Solder wire comes through a plastic tube and has to go on into a thin steel needle that aims it at the joint. The piece between the two is yours.

Along the wire's path, from the back: the tube is 4 mm outside and 2 mm inside, with an M4 thread 5 mm long cut on its end. The needle is a plain tube, 1.8 mm outside and 1.52 inside. It must stay fast in the hub. Both lie on one axis.

The wire is 0.8 to 1.2 mm thick, soft, and pushed with up to 36 N if it jams. It must find its way into the needle without catching on an edge when a new spool is threaded. Fitters unscrew the tube on the machine to clear blockages. The place is warm and gets flux. 400 a year.

An edge facing the wire is what would stop it, so I work out the bore first. The M4 thread is drilled 3.3 mm wide from the back, and the drill's own cone leads the wire into a passage of 1.5 mm. That passage is a little narrower than the needle's 1.52, so the wire meets no step where the needle begins, and 1.2 mm solder still runs freely.

From the front a seat 1.85 wide and 3.5 deep takes the needle, with a thin gap for adhesive.

Outside, the hub is 12 mm long. I start from 7 mm hexagon bar and leave 3.5 mm of the hexagon, so a spanner can hold the hub while the tube is unscrewed. The barrel over the thread is 5.7 mm across with a 6.8 mm rim at the back, the nose 3.6 mm. Brass drills and threads cleanly at these sizes, and nickel plating covers it against flux.

The part in CadQuery (millimetres):

```python
"""Needle hub. The feed tube screws into its back; the drill's cone leads the solder on into the needle, which is bonded into its nose."""

import math

import cadquery as cq

PITCH = {2: 0.4, 3: 0.5, 4: 0.7, 5: 0.8, 6: 1, 8: 1.25, 12: 1, 16: 1}
HUB_L = 12
HUB_AF = 7
HUB_HEXAGON = (5, 8.5)
HUB_RIM = (6.8, 0.8)
HUB_BARREL = 5.7
HUB_NOSE = 3.6
HUB_PASSAGE, HUB_SEAT = 1.5, (1.85, 3.5)  # passes solder up to 1.4
HUB_THREAD = (4, 5)

low, top = HUB_HEXAGON
rim_d, rim_l = HUB_RIM
hexagon = (
    cq.Workplane("XY", origin=(0, 0, low))
    .polygon(6, HUB_AF / math.cos(math.pi / 6))
    .extrude(top - low)
)
hub = (
    cq.Workplane("XY")
    .circle(rim_d / 2)
    .extrude(rim_l)
    .faces(">Z")
    .workplane()
    .circle(HUB_BARREL / 2)
    .extrude(low - rim_l)
    .union(hexagon)
    .faces(">Z")
    .workplane()
    .circle(HUB_NOSE / 2)
    .extrude(HUB_L - top)
    .faces(">Z")
    .workplane()
    .cboreHole(HUB_PASSAGE, *HUB_SEAT)
)

thread_d, thread_l = HUB_THREAD
drill_r = (thread_d - PITCH[thread_d]) / 2
drill_l = thread_l + 3 * PITCH[thread_d]
blind_tap = (
    cq.Workplane("XZ")
    .polyline(
        [
            (0, 0),
            (thread_d / 2, 0),
            (thread_d / 2, thread_l),
            (drill_r, thread_l),
            (drill_r, drill_l),
            (0, drill_l + 1),
        ]
    )
    .close()
    .revolve(360, (0, 0), (0, 1))
)

result = hub.cut(blind_tap)
```
